- Covers the front end of the shaft that a wheelchair footplate turns on. It keeps the plate on the shaft and softens knocks on doors and shins.
- The shaft is a steel tube, 19 mm outside. Datum: its front end.
- The footplate's hub ends 26 mm behind the datum. A thin spring hook stands 1.4 mm out from the hub's end and must stay free.
- A 4.8 mm tapping screw goes in from below, 12 mm behind the datum, into a hole already in the shaft.
- Outside diameter: 30 mm at most; it may stand 5 mm ahead of the shaft.
- Rain, grit, disinfectant.
- Two per chair, 20,000 a year.

It must be soft outside and grip the shaft, so I injection mould a thick cap in TPE.

The bore is 18.2 mm at the mouth and a little less at its floor, so the cap stretches by about 1 mm over the 19 mm tube. The grip alone might creep off under a sliding footplate, so the screw locks it. A 5 mm hole in the lower wall, 12 mm from the bore's floor, lines up with the one in the shaft.

The bore is 24.5 mm deep. Pushed home, the cap's mouth stops 1.5 mm short of the hub, which lets the plate turn. A full mouth all round doesn't keep the spring hook free: the hook stands out 1.4 mm, so only 0.1 mm is left, and a plate that slides forward presses the hook into the rubber. So I cut the mouth back by 3 mm all round except for about the top 120 degrees. That part still stops the hub, and the hook, which swings with the plate from the bottom up to 85 degrees to one side or the other, keeps 3 - 1.4 = 1.6 mm even with the hub against the cap. The hook is 8 mm wide, so it never reaches more than 4 mm above the shaft's axis; the part left standing starts 6 mm above it. The faces of the step lean by 0.3 mm, so that the mould shuts on a slope and doesn't scrape.

The walls are nearly 4 mm thick and the front 3.5 mm, making the cap 26 mm across at the mouth: enough rubber to cushion a knock. The outside tapers by 1 degree to leave the mould, and the front edge has a 4 mm radius.

The part in CadQuery (millimetres):

```python
"""Foot bumper. The shaft's front end lies at z = 0; z points forward and -y down."""

import cadquery as cq

THIN = 19
SPINDLE_L = 134
BARREL_L = 92
BARREL_GAP = 16
DEPTH = SPINDLE_L - BARREL_GAP - BARREL_L - 1.5
RELIEF = 3  # the mouth is cut back by this, clear of the spring hook
STOP_Y = 6  # above this the mouth keeps its full length and stops the hub
LEAN = 0.3  # of the step's faces, where the mould shuts
Y = cq.Vector(0, 1, 0)


def cap(bore, depth, wall, edge):
    """Stretched over a tube whose end lies at z = 0."""
    piece = (
        cq.Workplane("XY", origin=(0, 0, -depth))
        .circle(bore / 2 + wall)
        .extrude(depth + wall, taper=1)
        .faces(">Z")
        .edges()
        .fillet(edge)
    )
    hollow = (
        cq.Workplane("XY", origin=(0, 0, -depth))
        .circle(bore / 2 - 0.4)
        .extrude(depth, taper=0.5)
    )
    return piece.cut(hollow)


relief = (
    cq.Workplane("YZ")
    .polyline([(-THIN, -DEPTH), (STOP_Y + LEAN, -DEPTH), (STOP_Y, RELIEF - DEPTH), (-THIN, RELIEF - DEPTH)])
    .close()
    .extrude(THIN, both=True)
)
stock = cap(THIN, DEPTH, 3.5, 4).cut(relief)
holes = [(cq.Vector(0, -13, -12), Y, 5, 4)]

piece = stock
for mouth, way, d, depth in holes:
    drill = cq.Workplane(cq.Plane(origin=mouth - way, normal=way)).circle(d / 2).extrude(depth + 2)
    piece = piece.cut(drill)

result = piece
```
